- Turns on a gear motor's shaft and rocks a lever that raises and lowers calibration weights in a balance. It makes half a turn at a time, at 15 rpm, and must report which end it has reached.
- Datum: the shaft's axis, with distances measured from the motor's face.
- Shaft: 4 mm with a flat 0.5 mm deep, ending at 12 mm.
- Lever: a steel finger from 5 to 13 mm, pressed against the cam with about 5 N. Stroke 3.5 mm; at the far end the finger's face is 7 mm from the axis.
- Optical sensor: a 3.2 mm slot centred at 22.75 mm, with its light beam 11.5 mm from the axis, on the same side of the shaft as the finger. The slot's floor is 16.5 mm from the axis, and its body begins at 8.5 mm.
- No lubrication, so that no grease creeps into the balance.
- 3,000 a year.

Running dry against steel at 5 N suits acetal, and moulding makes the eccentric and the sensor's flag in one piece.

The stroke of 3.5 mm needs an eccentricity of 1.75 mm. With a radius of 5.25 mm under the finger, the far point is 7 mm from the axis. The surface has 0.7° of draft.

The flag is 1.5 mm thick in the 3.2 mm slot and reaches 13.5 mm out, 2 mm past the light. One end is about 12 mm wide at the beam and the other 5 mm, so the length of the dark pulse tells the two positions apart.

The shaft's hole is opened to 4.1 mm for 8 mm. It ends at a narrower neck, where the shaft's tip bottoms and sets the cam's position. An M2.5 set screw bears on the flat through the eccentric's thick side, where almost 5 mm of plastic holds the thread. A pocket from the flag's end cores out the rest. It begins 13 mm from the motor's face, where the finger's track ends, so it does not keep sinks off the running surface: there the thick side is moulded 5.3 mm solid, to hold the thread. At acetal's shrinkage of about 2% it can sink by some 0.1 mm, which comes off the stroke and must be made good in the mould's cavity once the first shots are measured.

CAD program (OpenSCAD, mm):

```openscad
// Cam. The shaft's axis is z; z = 0 is the end next to the motor, 4 mm from the motor's face.

$fn = 96;
eps = 0.01;

CAM_L = 18;
CAM_R = 5.25;
CAM_THROW = 1.75;
CAM_BORE = [4.1, 8];
CAM_SEAT = 9;
FLAG_R = 13.5;
FLAG_T = 1.5;

// A drafted boss or core that hangs from its tip at z = 0.
module peg(radius, height, draft) {
    translate([0, 0, -height])
        cylinder(h = height, r1 = radius + height * tan(draft), r2 = radius);
}

module flip() {
    rotate([180, 0, 0]) children();
}

module flags() {
    x = FLAG_R + 1;
    wide = 13 / 2;
    narrow = wide - 2 * x / tan(81);

    translate([0, 0, CAM_L])
        linear_extrude(FLAG_T)
            intersection() {
                polygon([[-x, -wide], [x, -narrow], [x, narrow], [-x, wide]]);
                circle(FLAG_R);
            }
}

// An eccentric with a wide and a narrow flag, held by a set screw on the flat of the motor's 4 mm shaft
module cam_moulding() {
    difference() {
        union() {
            translate([-CAM_THROW, 0, 0]) flip() peg(CAM_R - 0.06, CAM_L + FLAG_T, 0.7);
            flags();
        }
        translate([0, 0, CAM_SEAT + eps]) peg(1.6, CAM_SEAT, 1);
        translate([-CAM_THROW + 0.3, 0, CAM_SEAT]) flip() peg(3.7, 12, 0.7);
    }
}

module bore() {
    translate([0, 0, -eps])
        cylinder(h = CAM_BORE[1] + eps, d = CAM_BORE[0]); // the shaft's tip bottoms in it
}

module screw() {
    translate([0, 0, CAM_SEAT / 2])
        rotate([0, -90, 0])
            cylinder(h = 2 * CAM_R, r = 1.25);
}

difference() {
    cam_moulding();
    bore();
    screw();
}
```
